If a robot's control fails, its upper arm must end against something solid. A post standing in the arm meets a cast lug on the turret. Distances are from the mouth of the post's socket.

- The arm's boss is 44 mm across and allows a socket 36 mm deep. An M6 set screw in its side, 20 mm below the mouth, holds the post, and an 8 mm hole through the socket's floor lets a punch drive it out.
- The lug's face reaches from 24 to 40 mm.
- A polyurethane sleeve, 30 mm outside and 14 long, bore to suit, softens slow contact. It sits from 22 to 36 mm and must not work its way off.
- Slow worst case: 12.9 kN across the post, which must not fold.
- Full-speed overrun: 270 J. The post may be spoilt, but it must protect the castings and be replaceable.

Make 300 a year, plus spares.

The post has two duties: stand up to 12.9 kN, and bend in a crash before iron breaks. That calls for a ductile steel, so I turn it from S355 and leave it unhardened.

At 22 mm diameter the boss keeps 11 mm of wall. The sleeve meets the lug between 24 and 36 mm, so I take the load at 30: 388 N m, or 371 MPa at the surface. That is over the yield, which is 345 at this thickness, and a slight set is possible. A full hinge needs 345 × 22³ / 6 = 612 N m, so the post does not fold. In an overrun it begins to hinge at about 612 / 0.024 = 26 kN. The steel hardens as it bends: at 490 MPa the force is 490 × 22³ / 6 / 24 = 36 kN, and lug and boss must bear that. At 31 kN on average, 270 J costs roughly 9 mm of bend, to be tested.

The shank is 72 mm long: 36 in the socket and 36 out. A 24 mm lip, 2.5 thick, keeps the stretched-on sleeve in place. The shank is 0.03 mm under size to slide into a reamed socket, and is blackened against rust.

The model, in FreeCAD:

```python
"""Shoulder post."""

import FreeCAD as App
import Part
from FreeCAD import Vector

FIT = 0.03  # off a shaft or spigot that slides into an H7 bore
LEAD_IN = 0.5
POST_LEVER = 24
POST_D = 22
POST_DEPTH = 36
POST_LIP = (24, 2.5)
BUFFER, BUFFER_LEAD = (30, 14), 2  # diameter and length; it begins this far before the lug


def turned(profile):
    """The (radius, height) outline revolved about the z axis."""
    points = [Vector(r, 0, z) for r, z in profile]
    face = Part.Face(Part.makePolygon(points + points[:1]))
    return face.revolve(Vector(0, 0, 0), Vector(0, 0, 1), 360)


def post_outside(lever):
    """Its origin lies in the socket's mouth; its lip keeps the buffer on."""
    r, lip_r = (POST_D - FIT) / 2, POST_LIP[0] / 2
    low = -POST_DEPTH
    lip = lever - BUFFER_LEAD + BUFFER[1]
    high = lip + POST_LIP[1]
    return [
        (r - LEAD_IN, low),
        (r, low + LEAD_IN),
        (r, lip),
        (lip_r - LEAD_IN, lip),
        (lip_r, lip + LEAD_IN),
        (lip_r, high - LEAD_IN),
        (lip_r - LEAD_IN, high),
    ]


outside = post_outside(POST_LEVER)
result = turned([(0, outside[0][1]), *outside, (0, outside[-1][1])])
Part.show(result)
```
